- Stands between a concrete floor and the tip of an M24 levelling screw under a 13.5 t machine.
- Load: up to 30 kN straight down, about twice the mean with two full sheets aboard.
- Keep the pressure on the floor under 1.5 MPa.
- The screw turns on the pad during levelling and must not wander off it.
- The screw's lock nut hangs above, its underside 28.5 over the floor.
- Damp floors and metal dust.
- 16 per machine, 1,600 a year.

Floor pressure sets the area. A square of 180 mm brings 30 kN down to 30,000 / 180² = 0.93 MPa.

The plate then bends about the screw. Half the load acts 45 mm from the middle, so the moment is 675 N m. Across the seat, 154 mm of full thickness remains, and 20 mm plate sees 675,000 / (154 x 20² / 6) = 66 MPa. S235 is ample. At 20 mm the pad also stays 8.5 under the lock nut.

A flat-bottomed seat, 26 in diameter and 4 deep, keeps the M24 tip in the middle while it turns. It leaves 16 mm of steel below.

The square is laser-cut with 10 mm corners and the seat is bored on a lathe. Powder coat protects it from damp.

The model, in FreeCAD:

```python
"""Floor pad."""

import FreeCAD as App
import Part
from FreeCAD import Vector

PAD_T = 20
CLEAR = {3: 3.4, 4: 4.5, 5: 5.5, 6: 6.6, 8: 9, 10: 11, 12: 13.5, 14: 15.5, 16: 17.5, 24: 26}  # ISO 273 medium

DIMPLE = 4

pad = Part.makeBox(180, 180, PAD_T, Vector(-90, -90, 0))
corners = [e for e in pad.Edges if abs(e.Length - PAD_T) < 1e-6]
pad = pad.makeFillet(10, corners)
pad = pad.cut(Part.makeCylinder(CLEAR[24] / 2, DIMPLE, Vector(0, 0, PAD_T - DIMPLE)))

result = pad
Part.show(result)
```
